Background: a small outdoor robot steers its front wheels with a worm gearmotor whose shaft points down and turns a lever. This part holds the motor to the frame. One is needed.

Datum: the shaft's axis, with x rearward.
- The motor's flat underside is 74 mm across, with three M6 threads on a 56 mm circle at 60°, 180° and 300° from x. Its 12 mm shaft passes down through the part. From 49 mm to the right of the axis outward, the motor's 54 mm can hangs 6 mm lower than this underside, and the part must stay clear of it.
- A frame cross tube, 25 mm wide, lies from x = 66.5 to 91.5. Its underside is level with the motor's.
- A 14 mm stop pin hangs at x = -48. The lever strikes it 52 mm below the part.
- The motor's peak torque is 24 N m, also against the stop.
- Outdoor use, with splashes from the wheels.

Motor and cross tube share one level, so a single flat plate under both does the job: S235, 4.76 mm, laser cut, welded to the tube over its full 25 mm width and coated with the frame.

The stop pin sits in the same plate, in a 14.2 mm hole for welding. The stop force, 24 N m / 48 mm = 500 N, therefore closes between pin and motor and hardly loads the weld to the tube. Acting 54 mm below the plate's middle, it twists the plate with 27 N m. At the narrowest section, 90 mm less the 26 mm shaft hole, that is 3 × 27,000 / (64 × 4.76²) = 56 MPa. The stress is highest round the pin, where the moment enters and bends the plate: about 6 × 27,000 / (2π × 7 × 4.76²) = 163 MPa, against the 235 MPa at which S235 yields. The free edge nearby raises that somewhat, and the weld's fillet lowers it.

The plate runs 16 mm past the pin's centre, which leaves 9 mm of metal for the weld. Three 6.6 mm holes take the motor's screws from below, so the motor comes off without touching the frame.

CAD program (FreeCAD, mm):

```python
"""Steering plate."""

import math
import FreeCAD as App
import Part
from FreeCAD import Vector

PLATE = 4.76
RAIL_W = 25
CROSS_X = (118, 445, 645)
LEVER_X = 39
STOP_PIN_R = 48
STOP_PIN_D = 14
STEER_PCD = 56
STEER_PLATE_HALF = 45


def polar(r, angle):
    return (r * math.cos(math.radians(angle)), r * math.sin(math.radians(angle)))


def ring_of(r, count, start=0):
    return [Vector(*polar(r, start + k * 360 / count), 0) for k in range(count)]


def rods(points, d, length):
    return [Part.makeCylinder(d / 2, length, p) for p in points]


def rounded(x0, x1, y0, y1, r, height):
    box = Part.makeBox(x1 - x0, y1 - y0, height, Vector(x0, y0, 0))
    corners = [e for e in box.Edges if e.BoundBox.ZLength > height / 2]
    return box.makeFillet(r, corners)


def make_steering_plate():
    plate = rounded(-STOP_PIN_R - 16, CROSS_X[0] + RAIL_W / 2 - LEVER_X, -STEER_PLATE_HALF, STEER_PLATE_HALF, 10, PLATE)
    holes = rods([Vector(0, 0, 0)], 26, PLATE)
    holes += rods(ring_of(STEER_PCD / 2, 3, 60), 6.6, PLATE)
    holes += rods([Vector(-STOP_PIN_R, 0, 0)], STOP_PIN_D + 0.2, PLATE)
    return plate.cut(holes)


result = make_steering_plate()
Part.show(result)
```
